An ultrasonic sensor has to sit in front of a circuit board and unplug for repair. Design the piece that holds it, for 200 units a year.

Datum: the middle of the circuit board's front face, x across, y up, z forward.

1. The piece stands on two 3 mm high, 6 mm wide spacers, over M3 holes at (-21.5, -10.5) and (21.5, 10.5).
2. The sensor's board is 45.5 × 20.5 × 1.2 mm, centred at x = 5. Its 1.9 mm holes are ±20.5 and ±8.4 from its centre. Chips stand 1.6 mm off its back.
3. Its pins enter a socket centred at (5, -8.7), 10.2 wide, 2.5 deep and 5 high. They seat with the sensor's back at z = 8 to 9.
4. A nut at (-21.5, 10.5) must stay reachable from the front. Another, 2.4 mm high, lies at (21.5, -10.5).
5. Hands may push on the sensor with 50 N.
6. Rooms are dry, at 10 to 35 °C.

Room temperature allows PLA, and the shape prints flat with its posts up, without support. A 2 mm plate follows the sensor's outline, with a lug at each spacer. Its edge at x = -17.5 leaves the front nut free.

Four posts, 3.5 mm high, put the sensor's back at z = 8.5, within the range for the pins. They also give 1.1 mm over the 2.4 mm head of the M3 screw at (21.5, 10.5), which lies partly under the sensor.

Two posts on a diagonal have 1.3 mm pilots for 1.7 mm thread-forming screws. The other two are plain and stop the sensor rocking. They stand 6 mm off the centreline, not at the sensor's 8.4 mm holes; there, the upper one would run into that M3 head.

A 15 mm notch clears the socket, by 0.95 mm at its upper edge. The plate spans between only two lugs, so the 50 N push is to be tested.

CAD program (build123d, mm):

```python
"""Sensor mount. A plate with a lug at two corners, and four posts under the sensor of which two take its screws.

x and y are the brief's; z = 0 is the plate's underside, 3 mm in front of the circuit board."""

from build123d import *

M3_CLEAR = 3.4
BOARD_HOLE_X, BOARD_HOLE_Y = 21.5, 10.5
SENSOR_X = 5
SENSOR_HOLE_X = 20.5
SENSOR_HOLE_Y = 8.4
SPACER_D = 6
MOUNT_T, MOUNT_L, MOUNT_W, MOUNT_R, LUG_BLEND = 2, 45, 22.4, 2, 4
NOTCH_W, NOTCH_Y = 15, -6.5  # clears the sensor's socket
POST_D, POST_H = 4.2, 3.5
REST_Y = 6  # two plain posts keep the sensor from rocking
POST_PILOT = 1.3
ON_FLOOR = (Align.CENTER, Align.CENTER, Align.MIN)
MOUNT_CORNERS = [(-BOARD_HOLE_X, -BOARD_HOLE_Y), (BOARD_HOLE_X, BOARD_HOLE_Y)]
POSTS = [(SENSOR_X - SENSOR_HOLE_X, SENSOR_HOLE_Y), (SENSOR_X + SENSOR_HOLE_X, -SENSOR_HOLE_Y)]
RESTS = [(SENSOR_X - SENSOR_HOLE_X, -REST_Y), (SENSOR_X + SENSOR_HOLE_X, REST_Y)]


def corners(sketch, points):
    """The vertices of a sketch that lie nearest to these points."""
    return [sketch.vertices().sort_by_distance((*p, 0))[0] for p in points]


notch_left, lug_edge = SENSOR_X - NOTCH_W / 2, -BOARD_HOLE_Y - SPACER_D / 2
with BuildPart() as mount:
    with BuildSketch() as plate:
        with Locations((SENSOR_X, 0)):
            RectangleRounded(MOUNT_L, MOUNT_W, MOUNT_R)
        with Locations(*MOUNT_CORNERS):
            Circle(SPACER_D / 2)
        Polygon((-BOARD_HOLE_X, lug_edge), (notch_left, lug_edge + 1), (notch_left, NOTCH_Y), (-BOARD_HOLE_X + SPACER_D, NOTCH_Y), (-BOARD_HOLE_X, lug_edge + SPACER_D), align=None)
        with Locations((SENSOR_X, NOTCH_Y)):
            Rectangle(NOTCH_W, MOUNT_W, align=(Align.CENTER, Align.MAX), mode=Mode.SUBTRACT)
        fillet(corners(plate, [(notch_left, NOTCH_Y), (notch_left + NOTCH_W, NOTCH_Y)]), MOUNT_R)
        fillet(corners(plate, [(SENSOR_X - MOUNT_L / 2, NOTCH_Y)]), LUG_BLEND)
        with Locations(*MOUNT_CORNERS):
            Circle(M3_CLEAR / 2, mode=Mode.SUBTRACT)
    extrude(amount=MOUNT_T)
    with Locations(*POSTS, *RESTS):
        Cylinder(POST_D / 2, MOUNT_T + POST_H, align=ON_FLOOR)
    with Locations(*POSTS):
        Cylinder(POST_PILOT / 2, MOUNT_T + POST_H, align=ON_FLOOR, mode=Mode.SUBTRACT)

result = mount.part
```
